Design the last gear of a toy drive, which turns a cross axle (4.8 mm across, 1.8 mm arms) pushed right through it by hand. Heights are from the gearbox underside. It runs greased in two ABS bores of 7.1 mm at their outer ends, widening inward at 0.55°. The lower bore ends in a face at 3.9. The upper one sits in a 9.1 mm collar that hangs down to 10.8 from a ceiling at 13.5, and opens at 15.05.

A 17-tooth acetal gear, module 0.8, 20°, unshifted, drives it from 16 mm away between heights 10.6 and 13.2. Another wheel sweeps to within 6.28 mm of the axis between 7.3 and 10. The gear sees 0.13 N m stalled, 1,330 rpm free and a 25 N axial push, and the axle must not slip out by itself. 50,000 are needed a year.

At a 16 mm centre distance and module 0.8, the mate's 17 teeth leave 23 here. Stall puts 0.13 / 0.0092 = 14 N on a tooth, about 20 MPa over the 2.6 mm face. Acetal takes that and slides well on greased ABS; its wear on the acetal mate is to be tested.

The hub is one piece from 0.2 to 15.5, with 6.9 mm journals drafted like their bores. A shoulder at 4.0 and a ring at 13.4 take thrust, each with 0.1 mm of play.

A groove round the upper journal lets the housing's collar reach into the gear. That gives a bearing about 4 mm long and keeps its grease in. The boss under the groove, 5.8 mm in radius, clears the neighbouring wheel by 0.48 mm.

The cross socket has the axle's size at its waist and opens toward both ends for the cores. Four nibs behind each mouth close it to 4.72 mm and grip the axle. To the cores they are undercuts of 0.08 mm a side, about 3.5% of the span. Warm acetal can be stripped over that, but only while the hub is free to give, so the mould must clear the journals before it draws the cores.

The model, in build123d:

```python
"""Slow output gear."""

import collections
import functools
import math
from build123d import *

CROSS_SPAN, CROSS_ARM, CROSS_ROUND = 4.8, 1.8, 0.45  # at the socket's waist
CROSS_LEAD_IN = 0.2
AXLE_GRIP = 0.04  # a side: four nibs behind each mouth close the span to 4.72 and hold an axle with about 10 N
NIB_R, NIB_L, NIB_RAMP, NIB_DEPTH = 0.6, 0.8, 1, 2.6
WALL = 1.3
DRAFT, FINE_DRAFT = 1, 0.55
SIDES = (-1, 1)
STANDING = (Align.CENTER, Align.CENTER, Align.MIN)
Mesh = collections.namedtuple("Mesh", "module driver wheel shift z0 z1")
MESH_4 = Mesh(0.8, 17, 23, 0, 10.6, 13.2)
PRESSURE_ANGLE = 20
BACKLASH = 0.07  # taken off each tooth
END_PLAY = 0.1  # at each end of a gear
LEAD_IN = 0.3
GEAR_WEB, GEAR_RIM = 1.3, 1.3
HUB_D = 6.9
HUB_Z0, HUB_Z1, HUB_ROUND = 0.2, 15.5, 0.35
SHOULDER_R, SHOULDER_Z = 4.15, 4
HUB_GROOVE_W, HUB_GROOVE_Z, THRUST_W = 1.35, 10.6, 0.8
NOSE_Z = 14.8
CEILING_Z = NOSE_Z - WALL


def lean(length, angle=DRAFT):
    """What a drafted face gives way over that length."""
    return length * math.tan(math.radians(angle))


def corners(sketch, *points):
    """The vertices of a sketch at those points and at their mirror images."""
    return [v for v in sketch.vertices() if any(math.hypot(v.X - x, abs(v.Y) - y) < 0.01 for x, y in points)]


def root_radius(module, teeth, shift):
    return module * (teeth / 2 + shift - 1.25)


def tip_radius(module, teeth, shift):
    return module * (teeth / 2 + shift + 1)


def wheel_of(mesh):
    return mesh.module, mesh.wheel, -mesh.shift


def gear_outline(module, teeth, shift):
    """Involute teeth of standard depth; one tooth points along x."""
    pitch_r, root_r, tip_r = module * teeth / 2, root_radius(module, teeth, shift), tip_radius(module, teeth, shift)
    base_r = pitch_r * math.cos(math.radians(PRESSURE_ANGLE))
    thickness = module * (math.pi / 2 + 2 * lean(shift, PRESSURE_ANGLE)) - BACKLASH

    def involute(r):
        angle = math.acos(min(base_r / r, 1))
        return math.tan(angle) - angle

    def point(r, tooth, side):
        half = thickness / (2 * pitch_r) + involute(pitch_r) - involute(r)
        return Vector(r, 0).rotate(Axis.Z, 360 * tooth / teeth + side * math.degrees(half))

    knee_r = root_r + module / 4  # the root is rounded below the mate's tip
    foot_r = base_r if base_r > knee_r + 0.1 else knee_r
    with BuildSketch() as outline:
        with BuildLine():
            for tooth in range(teeth):
                for side in SIDES:
                    ThreePointArc([point(r, tooth, side) for r in (foot_r, (foot_r + tip_r) / 2, tip_r)])
                    if foot_r > knee_r:
                        Line(point(knee_r, tooth, side), point(foot_r, tooth, side))
                ThreePointArc([point(tip_r, tooth, side) for side in (-1, 0, 1)])
                ThreePointArc(point(knee_r, tooth, 1), point(root_r, tooth + 0.5, 0), point(knee_r, tooth + 1, -1))
        make_face()
    return outline.sketch


def ring_groove(r0, r1, z0, z1):
    """A drafted ring, r0 to r1 at its mouth z0, that reaches to z1."""
    draft = lean(abs(z1 - z0))
    with BuildPart() as ring:
        with BuildSketch(Plane.XZ):
            Polygon((r0, z0), (r1, z0), (r1 - draft, z1), (r0 + draft, z1), align=None)
        revolve(axis=Axis.Z)
    return ring.part


HUB_MIDDLE_Z = (HUB_Z0 + HUB_Z1) / 2


def grip_nib():
    """A short rib along z, with a ramp at each end."""
    half = NIB_L / 2
    with BuildPart() as nib:
        with BuildSketch(Plane.XZ):
            Polygon((0, -half - NIB_RAMP), (NIB_R / 2, -half - NIB_RAMP), (NIB_R, -half), (NIB_R, half), (NIB_R / 2, half + NIB_RAMP), (0, half + NIB_RAMP), align=None)
        revolve(axis=Axis.Z)
    return nib.part


def cross_socket(turn):
    """The through socket for a cross axle: a lead-in at each mouth, the axle's own size at its waist, and nibs that grip the axle's four edges."""
    with BuildPart() as socket:
        for z in (HUB_Z0, HUB_Z0 + LEAD_IN, HUB_MIDDLE_Z, HUB_Z1 - LEAD_IN, HUB_Z1):
            wider = 2 * lean(abs(z - HUB_MIDDLE_Z), FINE_DRAFT) + 2 * CROSS_LEAD_IN * (z in (HUB_Z0, HUB_Z1))
            with BuildSketch(Plane.XY.offset(z).rotated((0, 0, turn))) as cross:
                Rectangle(CROSS_SPAN + 1, CROSS_ARM + wider)
                Rectangle(CROSS_ARM + wider, CROSS_SPAN + 1)
                Circle((CROSS_SPAN + wider) / 2, mode=Mode.INTERSECT)
                fillet(cross.vertices().sort_by_distance((0, 0, 0))[:4], CROSS_ROUND)
        loft(ruled=True)
        with Locations((0, 0, HUB_Z0 + NIB_DEPTH), (0, 0, HUB_Z1 - NIB_DEPTH)), PolarLocations(CROSS_SPAN / 2 - AXLE_GRIP + NIB_R, 4, turn):
            add(grip_nib(), mode=Mode.SUBTRACT)
    return socket.part


def output_hub(web_z):
    """Both journals, and the shoulder that rises from the lower bore's face to the boss under the groove."""
    r = HUB_D / 2
    with BuildPart() as hub:
        with BuildSketch(Plane.XZ) as section:
            Polygon(
                (0, HUB_Z0), (r, HUB_Z0), (r + lean(SHOULDER_Z - HUB_Z0, FINE_DRAFT), SHOULDER_Z),
                (SHOULDER_R, SHOULDER_Z), (SHOULDER_R + lean(web_z - SHOULDER_Z, FINE_DRAFT), web_z),
                (r + lean(HUB_Z1 - web_z, FINE_DRAFT), web_z), (r, HUB_Z1), (0, HUB_Z1),
                align=None,
            )
            fillet(corners(section, (r, HUB_Z0), (r, HUB_Z1)), HUB_ROUND)
        revolve(axis=Axis.Z)
    return hub.part


def thrust_ring():
    """The ring on top of an output gear that runs against the housing's ceiling."""
    with BuildPart() as ring:
        with BuildSketch(Plane.XY.offset(MESH_4.z1)):
            Circle(HUB_D / 2 + HUB_GROOVE_W + THRUST_W)
        extrude(amount=CEILING_Z - END_PLAY - MESH_4.z1)
    return ring.part


def hub_groove():
    """The room for the housing's collar round an output's upper journal; it keeps that bearing's grease."""
    r, depth = HUB_D / 2 + HUB_GROOVE_W, CEILING_Z - END_PLAY - HUB_GROOVE_Z
    with BuildPart() as groove, Locations((0, 0, HUB_GROOVE_Z)):
        Cone(r - lean(depth), r, depth, align=STANDING)
    return groove.part


SLOW_BOSS_R, SLOW_BOSS_Z = HUB_D / 2 + HUB_GROOVE_W + 1, HUB_GROOVE_Z - GEAR_WEB  # floors the groove


@functools.cache
def make_slow_output_gear():
    wheel, z0, z1 = wheel_of(MESH_4), MESH_4.z0, MESH_4.z1
    with BuildPart() as gear:
        with BuildSketch(Plane.XY.offset(z0)):
            add(gear_outline(*wheel))
        extrude(amount=z1 - z0)
        with Locations((0, 0, SLOW_BOSS_Z)):
            Cone(SLOW_BOSS_R - lean(z0 - SLOW_BOSS_Z), SLOW_BOSS_R, z0 - SLOW_BOSS_Z, align=STANDING)
        add(thrust_ring())
        add(hub_groove(), mode=Mode.SUBTRACT)
        add(output_hub(SLOW_BOSS_Z))
        add(ring_groove(SLOW_BOSS_R, root_radius(*wheel) - GEAR_RIM, z0, z1 - GEAR_WEB), mode=Mode.SUBTRACT)
        add(cross_socket(0), mode=Mode.SUBTRACT)
    return gear.part


result = make_slow_output_gear()
```
